The first link of a door closer's arm joins the closer's spindle to an elbow 250 mm away. Heights are from the underside of its hub. The spindle has an 11 mm square, one corner pointing along the arm, whose flats run out in 30 degree ramps just below the hub. It ends 8.5 mm up, where an M6 screw with an 18 mm washer pulls the arm down. At the elbow a stud's collar, 16 mm across, stands on the arm 23 mm up. The stud's foot reaches 7 mm down, with 36 involute serrations of module 0.4 and 25 degrees, 15.2 mm over the tips, below a smooth neck 4.65 long. The stud must be lockable at that neck and fit from either face. Loads are 60 N m at the spindle and 70 N m at the elbow. 50,000 a year, indoors.

Two torque joints at different heights suit a drop forging. The arm is C45, quenched and tempered to 30 HRC, cranked up by 16 mm and 7 mm thick at the elbow, as long as the stud's foot. With 5 degrees of draft, the elbow end is 21.2 mm wide underneath and 20 on top.

Socket and eye are broached right through after forging, so the eye's serrations are open to both faces and take the stud from either side. The 11.1 mm socket wedges onto the spindle's ramps. The hub is 9 mm thick and stands 0.5 above the spindle's end, so the screw always pulls on the arm.

An M3 hole in the side, at mid-thickness, locks the stud by its neck. It also makes the weakest section: 70 N m as a couple across the eye is about 3.9 kN, or some 400 MPa in the pierced wall. The tempered steel carries that.

The part in CadQuery (millimetres):

```python
"""Main arm."""

from math import cos, pi, radians, sin, sqrt, tan
import cadquery as cq

ARM_L, ARM_W, ARM_END_W, ARM_T, FORGE_DRAFT = 250, 24, 24, 7, 5
HUB_D = 31.5
HUB_T = 9
HUB_FILLET = 2
CRANK_FROM, CRANK_TO, CRANK_H, CRANK_R = 14, 32, 16, (4, 12)
SOCKET, SOCKET_PILOT = 11.1, 11.3
SERRATION_M = 0.4
SERRATIONS = 36
SERRATION_ANGLE = 25
SERRATION_PLAY = 0.03
LOCK_D = 3
TOP = CRANK_H + ARM_T


def serration(play):
    """The corners of the arm's serrated eye."""
    m, pitch_r = SERRATION_M, SERRATION_M * SERRATIONS / 2
    root, tip = -m, 1.25 * m
    flanks = [
        (pitch_r + h, side * (pi * m / 4 + play - h * tan(radians(SERRATION_ANGLE))) / pitch_r)
        for side, h in ((-1, root), (-1, tip), (1, tip), (1, root))
    ]
    return [
        (r * cos(2 * pi * k / SERRATIONS + turn), r * sin(2 * pi * k / SERRATIONS + turn))
        for k in range(SERRATIONS)
        for r, turn in flanks
    ]


def arm_side():
    """The side view of the cranked arm, in (x, z)."""
    side = cq.Sketch().polygon([
        (-HUB_D, 0), (CRANK_FROM, 0), (CRANK_TO, CRANK_H), (ARM_L + HUB_D, CRANK_H),
        (ARM_L + HUB_D, TOP), (CRANK_TO - 2.5, TOP), (CRANK_FROM, HUB_T), (-HUB_D, HUB_T),
        (-HUB_D, 0),
    ])
    for x, radius in zip((CRANK_FROM, CRANK_TO), CRANK_R):
        bend = cq.selectors.BoxSelector((x - 3, -1, -1), (x + 1, TOP + 1, 1))
        side = side.reset().vertices(bend).fillet(radius)
    return side.reset()


def arm_forging():
    """Along x from the spindle's axis; the hub's underside lies on z = 0."""
    # centre of the fillet between hub and arm, and where it meets the hub
    hub_r = HUB_D / 2
    fillet_y = ARM_W / 2 + HUB_FILLET
    fillet_x = sqrt((hub_r + HUB_FILLET) ** 2 - fillet_y**2)
    hub_x, hub_y = (c * hub_r / (hub_r + HUB_FILLET) for c in (fillet_x, fillet_y))

    side = cq.Workplane("XZ").placeSketch(arm_side()).extrude(HUB_D, both=True)
    return (
        cq.Workplane("XY")
        .moveTo(hub_x, hub_y)
        .threePointArc((-hub_r, 0), (hub_x, -hub_y))
        .tangentArcPoint((fillet_x, -ARM_W / 2), relative=False)
        .lineTo(ARM_L, -ARM_END_W / 2)
        .threePointArc((ARM_L + ARM_END_W / 2, 0), (ARM_L, ARM_END_W / 2))
        .lineTo(fillet_x, ARM_W / 2)
        .tangentArcPoint((hub_x, hub_y), relative=False)
        .close()
        .extrude(TOP + 1, taper=FORGE_DRAFT)
        .intersect(side)
        .faces()
        .filter(lambda f: f.normalAt().z > 0.5)
        .edges("not |Y")  # the rim, without the bends across the arm
        .fillet(1.5)
    )


# socket and eye are broached right through, so the eye's teeth lie open underneath
socket = cq.Workplane("XY").polygon(4, SOCKET * sqrt(2)).extrude(TOP)
pilot = cq.Workplane("XY").circle(SOCKET_PILOT / 2).extrude(TOP)
eye = cq.Workplane("XY", origin=(ARM_L, 0, 0)).polyline(serration(SERRATION_PLAY)).close().extrude(TOP)

# for the set screw
lock = cq.Workplane("XZ", origin=(ARM_L, 0, CRANK_H + ARM_T / 2)).circle(LOCK_D / 2).extrude(ARM_END_W)

result = arm_forging().cut(socket).cut(pilot).cut(eye).cut(lock)
```
